Where a 7 mm rubber-jacketed cable leaves a hard plastic wall, the edge of the hole can cut into it each time it is bent. We want a small boot round the cable at that point, which also sheds splashes from the hole.

It sits against the outside of a flat wall. At the narrowest place it is used, the wall is 10.6 wide and the cable's middle is 4.2 from one edge. The cable's middle is 4.95 above a metal surface, which the boot must not touch. The wall ends 0.65 above that surface, on a foam gasket. Inside the wall the cable is already anchored in resin, so the boot takes no pull.

Oil mist and coolant are common, and the wall gets to about 95 °C. The boot is threaded on by hand before the cable is anchored. Each motor has two, so 24,000 a year.

Oil mist and the need to stretch over a cable point to nitrile rubber. It is a plain ring with a flare, pressed in a mould that parts at the wide end, so it needs no slides.

The bore is 6.6 on a 7 mm jacket. That stretches it by 6%: it grips and closes round the cable, yet a person can still push it on.

The wide end is 9.0 across, and about 9.3 once it is stretched on. That gives a flat ring, 1.1 wide, to bond to the wall, and is nominally 0.3 clear of the metal below. Moulded rubber of this size varies by about 0.2 across, and the jacket varies too: with the wide end and the jacket both 0.2 over, 0.1 is still left. A wide end of 9.4 would be nominally only 0.1 clear, and some boots would touch the metal. On the narrowest wall it overhangs the near edge by about 0.45 and the lower edge by about 0.35, so the bond is thinner at both. Over its 3 mm length the outside narrows in a curve to 7.8, so the rubber thins from 1.2 to 0.6 and the bend starts gradually instead of at the hole's edge.

At 3 mm it is short. It protects the jacket from the edge, but it doesn't make the cable fit for constant flexing.

The model, in build123d:

```python
"""Cable grommet."""

from functools import cache
from build123d import *

LEAD_IN = 0.3
BOOT_D, BOOT_TIP_D, BOOT_L, BOOT_FLARE_R = 9, 7.8, 3, 7  # a flare of 6 would neck in just before the tip
BOOT_BORE = 6.6  # it is stretched over the jacket


@cache
def make_cable_grommet():
    """It grips the jacket and spreads its bending; its flared end, at z = 0, is bonded to the wall."""
    bore, rim, tip = BOOT_BORE / 2, (BOOT_D / 2, LEAD_IN), (BOOT_TIP_D / 2, BOOT_L)
    with BuildPart() as boot:
        with BuildSketch(Plane.XZ):
            with BuildLine():
                Polyline(tip, (bore, BOOT_L), (bore, 0), (BOOT_D / 2, 0), rim)
                RadiusArc(rim, tip, BOOT_FLARE_R)
            make_face()
        revolve(axis=Axis.Z)
    return boot.part


result = make_cable_grommet()
```
